- Job: pull a knife-edge insert against a mating CF40 flange with the bolt holes at any angle. Between uses it turns and slides by hand on the pipe behind.
- Measured from the mating face: 12.7 mm thick, 69.3 across, six 6.7 mm holes on 58.7, with 12 mm washers behind.
- Insert: rim 48.2 mm (0/−0.05), 6.95 ± 0.025 from flat back to knife tip. The tip must finish 0.6 to 0.7 under the face. The back is flat from 39.3 out to 45.8 mm, then tapers outward at 30 degrees to the axis.
- Ahead of the insert, this part centres a 48.15 mm copper gasket in a 48.3 mm recess. Helium must reach the gasket's outside.
- Pipe: 38.1 mm outside.
- Load: 46 kN from bolts to insert, in air, with bakes at 450 °C.
- Yearly need: 2,000.

One 48.3 mm pocket serves as gasket recess and as running fit for the insert, with 0.1 to 0.2 mm of play. Its depth sets the knife edge: 6.95 + 0.65 = 7.6 mm, held to ±0.025 by turning face and pocket in one chucking. The material is 304 bar, which stands the bake uncoated.

That leaves a shoulder 5.1 mm thick at its root, thinned toward the bore by the chamfer behind. The insert bears on it from 40.0 to 45.8 mm, so 46 kN over 391 mm² gives 118 MPa on its face. Bending at the root is worse: 46 kN round 48.3 mm is 303 N/mm, and 6 × 303 × 2.7 / 5.1² gives 189 MPa, which 304's cold yield of 205 only just covers. That is for seating the gasket, cold. At 450 °C 304 yields at about 100 MPa, so the shoulder holds only if the softened copper sheds about half the load. A trial bake must show that the knife tip stays 0.6 to 0.7 mm under the face; if it doesn't, the ring needs 316LN, which is stronger hot. The pocket's root has a 0.8 mm radius, which starts at 46.7 mm and so stays clear of the insert's flat.

The bore is 39.6 mm, 0.75 a side over the pipe. A 3.2 mm chamfer behind leads the ring onto the pipe and ends at 46.0 mm, just inside the washers.

Two opposite grooves, 1.6 mm wide, lead helium in midway between holes. The 1.85 mm walls between holes and pocket are the other weak spot, and the standard fixes them.

CAD program (FreeCAD, mm):

```python
"""Bolt ring."""

import math

import FreeCAD as App
import Part
from FreeCAD import Vector

FLANGE_D = 69.3
FLANGE_T = 12.7
RECESS_D = 48.3         # centres the copper gasket and stops its flow
BOLT_CIRCLE = 58.7
BOLTS = 6
BOLT_START = 180 / BOLTS    # the leak grooves lie midway between holes
BOLT_HOLE_D = 6.7       # clears M6 and 1/4-28
RIM_CHAMFER = 0.7
EDGE_BREAK = 0.2        # bolt holes, recess, the shoulder's inner edge
GROOVE_W = 1.6
GROOVE_AT_RECESS = 0.8
RING_GROOVE_AT_RIM = 1.5
POCKET_DEPTH = 7.6      # the ring's shoulder, on which the insert's back bears
POCKET_ROOT_R = 0.8     # where the shoulder carries the gasket's load
RING_BORE_D = 39.6
RING_BACK_CHAMFER = 3.2


def groove_z(r, at_rim):
    """Height of a leak groove's floor at a radius."""
    return -GROOVE_AT_RECESS - (at_rim - GROOVE_AT_RECESS) * (2 * r - RECESS_D) / (FLANGE_D - RECESS_D)


def bolt_disc(section, groove_at_rim):
    """A section revolved, with the bolt holes and two opposite leak grooves."""
    inner, outer = RECESS_D / 2 - 1, FLANGE_D / 2 + 1
    disc = section.revolve(Vector(0, 0, 0), Vector(0, 0, 1), 360)

    holes = []
    for i in range(BOLTS):
        a = math.radians(BOLT_START + i * 360 / BOLTS)
        base = Vector(BOLT_CIRCLE / 2 * math.cos(a), BOLT_CIRCLE / 2 * math.sin(a), -FLANGE_T - 1)
        holes.append(Part.makeCylinder(BOLT_HOLE_D / 2, FLANGE_T + 2, base))
    disc = disc.cut(holes)
    mouths = [e for e in disc.Edges
              if isinstance(e.Curve, Part.Circle) and abs(e.Curve.Radius - BOLT_HOLE_D / 2) < 1e-6]
    disc = disc.makeChamfer(EDGE_BREAK, mouths)

    y = -GROOVE_W / 2
    profile = Part.makePolygon([
        Vector(inner, y, groove_z(inner, groove_at_rim)),
        Vector(outer, y, groove_z(outer, groove_at_rim)),
        Vector(outer, y, 0),
        Vector(inner, y, 0),
        Vector(inner, y, groove_z(inner, groove_at_rim)),
    ])
    groove = Part.Face(profile).extrude(Vector(0, GROOVE_W, 0))
    opposite = groove.mirror(Vector(0, 0, 0), Vector(1, 0, 0))
    return disc.cut([groove, opposite])


recess_r, rim_r, bore_r = RECESS_D / 2, FLANGE_D / 2, RING_BORE_D / 2
root_start = Vector(bore_r + (recess_r - bore_r) - POCKET_ROOT_R, 0, -POCKET_DEPTH)
root_end = Vector(recess_r, 0, -POCKET_DEPTH + POCKET_ROOT_R)
root_mid = Vector(recess_r - POCKET_ROOT_R * (1 - math.sqrt(0.5)), 0,
                  -POCKET_DEPTH + POCKET_ROOT_R * (1 - math.sqrt(0.5)))

outline = Part.makePolygon([
    root_end,
    Vector(recess_r, 0, -EDGE_BREAK),
    Vector(recess_r + EDGE_BREAK, 0, 0),
    Vector(rim_r - RIM_CHAMFER, 0, 0),
    Vector(rim_r, 0, -RIM_CHAMFER),
    Vector(rim_r, 0, -FLANGE_T + RIM_CHAMFER),
    Vector(rim_r - RIM_CHAMFER, 0, -FLANGE_T),
    Vector(bore_r + RING_BACK_CHAMFER, 0, -FLANGE_T),
    Vector(bore_r, 0, -FLANGE_T + RING_BACK_CHAMFER),
    Vector(bore_r, 0, -POCKET_DEPTH - EDGE_BREAK),
    Vector(bore_r + EDGE_BREAK, 0, -POCKET_DEPTH),
    root_start,
])
root = Part.Arc(root_start, root_mid, root_end).toShape()
section = Part.Face(Part.Wire(outline.Edges + [root]))

result = bolt_disc(section, RING_GROOVE_AT_RIM)
Part.show(result)
```
